The visible neck of a desktop robot stands on a turntable and carries the tilting head. From the pan axis and the turntable's top face: the turntable is 48.2 mm across and has two screw bosses 6.8 mm high, 11 mm before and behind the axis, and a central screw. A harness and its plug come up through a 10 × 5 mm window 17.7 mm behind the axis. The tilt axis crosses at 25.8 mm height. On its left the tilt servo's 4.8 mm, 21-tooth spline ends 8.7 mm from the pan axis and its collar starts at 11.7 mm. On the right, bushes for a pivot pin with a 6.05 mm shank start at 11.5 mm. The head tilts from 10° down to 20° up. The servo stalls at 0.3 N m, and people lift the 1 kg robot by its head, up to 30 N. One per robot, 5,000 a year.

The servo's collar and the bushes leave 23.2 mm between them, so the neck is 22.6 mm wide there. It is an oblong 43 mm long, so that the harness can rise inside, behind the tilt axis, and no wire shows.

A deck 1.8 mm thick rests on the turntable's bosses and takes the two screws. It has a window for the plug and a 6 mm hole over the central screw.

Two cheeks stand on the deck at the tilt axis. The left one has a toothed socket for the spline, 2.6 mm deep. At stall the teeth carry 0.3 N m / 2.4 mm = 125 N on 21 × 0.25 × 2.6 = 14 mm², or 9 MPa, which PC-ABS bears. The right one holds the pivot pin in a reamed seat about 4 mm long, so a lift by the head doesn't hang on the servo alone.

It is moulded in black PC-ABS in a polished mould, parted at the foot, with a slide for each cheek. The walls start at 2 mm and have at least 0.6° of draft.

CAD program (build123d, mm):

```python
"""Neck. The origin lies on the pan axis, 142.2 mm below the turntable's top face; X points to the robot's left and Y to its rear."""

import math
from build123d import *

TILT_Z = 168
WALL, THIN = 2, 1.8
DRAFT, DEEP_DRAFT = 1, 0.6
LEAN = math.tan(math.radians(DEEP_DRAFT))
CLEAR_D = 2.3
WELL_D = 5
BUSH_D = 6
SHORT_PIN = (4, 4)
PIVOT_BOSS_D = 10.4
TURNTABLE_Z = (140.9, 142.2)
NECK_WAY, NECK_WAY_BOX = (0, 17.7), (10, 5)  # passes a JST GH 6-way plug
NECK_W, NECK_L, NECK_Y, NECK_TOP = 22.6, 43, 2.5, TILT_Z + 6
NECK_DECK, NECK_SCREWS = 149, [(0, -11), (0, 11)]
MICRO_SPLINE = (4.8, 21)
SPLINE_GRIP = 2.6


def moved(origin, points, turn=0):
    """Points that are given about an origin, and turned about it."""
    c, s = math.cos(math.radians(turn)), math.sin(math.radians(turn))
    return [(origin[0] + c * u - s * v, origin[1] + s * u + c * v) for u, v in points]


def inset_points(points, inset):
    """The corners of an anticlockwise polygon whose sides have moved inward."""
    out = []
    for a, b, c in zip([points[-1], *points], points, [*points[1:], points[0]]):
        n, m = (Vector(p[1] - q[1], q[0] - p[0]).normalized() for p, q in ((a, b), (b, c)))
        shift = (n + m) * (inset / (1 + n.dot(m)))
        out.append((b[0] + shift.X, b[1] + shift.Y))
    return out


def rounded(points, r=0, inset=0):
    with BuildSketch() as outline:
        Polygon(*inset_points(points, inset), align=None)
        if r:
            fillet(outline.vertices(), r)
    return outline.sketch


def corners(centre, box):
    return moved(centre, [(a * box[0] / 2, b * box[1] / 2) for a, b in ((-1, -1), (1, -1), (1, 1), (-1, 1))])


def plate(centre, box, r=0, inset=0):
    return rounded(corners(centre, box), r, inset)


def span(u, v, r=0):
    return rounded([(u[0], v[0]), (u[1], v[0]), (u[1], v[1]), (u[0], v[1])], r)


def discs(d, *centres):
    with BuildSketch() as outline:
        with Locations(*(centres or [(0, 0)])):
            Circle(d / 2)
    return outline.sketch


def slots(width, *ends):
    with BuildSketch() as outline:
        for a, b in ends:
            with Locations(((a[0] + b[0]) / 2, (a[1] + b[1]) / 2)):
                SlotCenterToCenter(math.dist(a, b), width, rotation=math.degrees(math.atan2(b[1] - a[1], b[0] - a[0])))
    return outline.sketch


def splined(d, teeth, grow=0):
    return rounded([moved((0, 0), [((d + grow) / 2 - 0.25 * (k % 2), 0)], 180 * k / teeth)[0] for k in range(2 * teeth)])


def pad(outline, start, end, draft=DRAFT, on=Plane.XY, mode=Mode.ADD):
    """Extrudes an outline from one level to another; it narrows by the draft on its way."""
    return extrude(on.offset(start) * outline, amount=abs(end - start), dir=on.z_dir * math.copysign(1, end - start), taper=draft, mode=mode)


def pocket(outline, start, end, draft=DRAFT, on=Plane.XY):
    return pad(outline, start, end, draft, on, Mode.SUBTRACT)


def holes(d, centres, start, end, on=Plane.XY):
    return pocket(discs(d, *centres), start, end, 0, on)


def neck_outline(inset=0):
    return slots(NECK_W - 2 * inset, [(0, NECK_Y + e * (NECK_L - NECK_W) / 2) for e in (-1, 1)])


foot, deck_top, side = TURNTABLE_Z[1], NECK_DECK + THIN, NECK_W / 2
with BuildPart() as neck:
    pad(neck_outline(), foot, NECK_TOP, DEEP_DRAFT)
    pocket(neck_outline(WALL), foot, NECK_DECK)
    pocket(neck_outline(WALL), NECK_TOP, deck_top, DEEP_DRAFT)
    holes(CLEAR_D, NECK_SCREWS, NECK_DECK, deck_top)
    holes(WELL_D + 1, [(0, 0)], NECK_DECK, deck_top)
    pocket(plate(NECK_WAY, NECK_WAY_BOX, 1), NECK_DECK, deck_top, 0)
    # Cheeks on the tilt axis: the servo's spline in the left one, a pivot pin in the right one
    inner = side - SHORT_PIN[0] - (TILT_Z - deck_top) * LEAN
    for s in (1, -1):
        pad(span(sorted((s * inner, s * (side - 1))), (-PIVOT_BOSS_D / 2, PIVOT_BOSS_D / 2), 0.8), deck_top, NECK_TOP - 0.5, DEEP_DRAFT)
        pad(discs(PIVOT_BOSS_D, (0, TILT_Z)), s * (side - 1), s * side, 0, Plane.YZ)
    pocket(Pos(0, TILT_Z) * splined(*MICRO_SPLINE), side, side - SPLINE_GRIP, 0, Plane.YZ)
    holes(BUSH_D, [(0, TILT_Z)], -side, -inner, Plane.YZ)

result = neck.part
```
